We need the axle of a single-axis prosthetic knee, 600 a year. It is fixed in the shin's two aluminium cheeks, and the thigh piece swings on it through 180°. Positions are from the mid-plane.

- Cheeks: from 15.5 to 19.6 mm on each side. The left bore is 12.5 mm, the right one 11.5 mm, both H7. The axle goes in from the left.
- Two needle bearings for a 12 mm shaft, without inner rings, lie from 0.8 to 10.8 mm on each side. Rubber lips run on the axle from 11 to 14 mm.
- A cap closes each end, held by a countersunk M6 screw that reaches 10.2 mm into the axle. Its head is still 8.7 mm wide at the axle's end face.
- Load: 7.2 kN across the middle, together with a tipping moment of 50 N m.
- Greased inside; sweat and rain reach the ends.

The needles run straight on this piece, so its surface has to be a bearing race. That calls for case-hardening steel 16MnCr5, turned, hardened to about 60 HRC and ground. The core stays tough for bending.

The journal is 11.97 mm in diameter. The worse cheek carries 7.2/2 + 50/35.1 = 5.0 kN, 11.75 mm from the bearing's centre. That bends the axle with 59 N m, or about 360 MPa where the screw's drilling ends.

The ends are stepped to suit the bores: 12.53 mm on the left and 11.53 mm on the right, each 0.03 mm tight. The thin end passes the left cheek and both bearings freely, and both press fits start only over the last 4 mm. Short cones between the steps lead them in.

Each end is tapped M6, 11.8 mm deep, and countersunk to 9 mm, since the screw's head reaches through the cap. The ends are phosphated against damp.

CAD program (CadQuery, mm):

```python
"""Knee axle."""

import math
import cadquery as cq

CLOSE = 0.03
PRESS = 0.03
CHEEK_IN = 15.5
AXLE_D = 12
AXLE_Y = 19.6
AXLE_SCREW = 6
PIN_STEP = 0.5


def tapped(d, pitch, thread, depth, sink, point=140):
    """A tapped hole: the thread at its major diameter, and the tap drill beyond it."""
    drill = (d - pitch) / 2
    tip = drill / math.tan(math.radians(point / 2))
    section = [(0, 0), (sink / 2, 0), (d / 2, (d - sink) / 2), (d / 2, -thread), (drill, -thread), (drill, -depth), (0, -depth - tip)]
    return cq.Workplane("XZ").polyline(section).close().revolve(360, (0, 0), (0, 1))


def pin_lands(d, half, inner):
    """Diameter, start and end of each land of a stepped pin, from left to right: the thick end, the journal between the walls, the thin end."""
    return [(d + PIN_STEP + PRESS, -half, -inner), (d - CLOSE, -inner, inner), (d - PIN_STEP + PRESS, inner, half)]


def stepped_pin(d, half, inner):
    """The lands, joined by cones that lead each into its hole."""
    thick, journal, thin = (land[0] / 2 for land in pin_lands(d, half, inner))
    return [(thick - 0.2, -half), (thick, 0.2 - half), (thick, journal - thick - inner), (journal, -inner), (journal, inner + thin - journal), (thin, inner),
            (thin, half - 0.3), (thin - 0.3, half)]


AXLE_SECTION = stepped_pin(AXLE_D, AXLE_Y, CHEEK_IN)
AXLE_THREAD, AXLE_DRILL, AXLE_SINK = 11.8, 14, 9

hole = tapped(AXLE_SCREW, 1, AXLE_THREAD, AXLE_DRILL, AXLE_SINK).translate((0, 0, AXLE_Y))

axle = (
    cq.Workplane("XZ")
    .polyline([(0, -AXLE_Y), *AXLE_SECTION, (0, AXLE_Y)])
    .close()
    .revolve(360, (0, 0), (0, 1))
    .cut(hole)
    .cut(hole.mirror("XY"))
)

result = axle
```
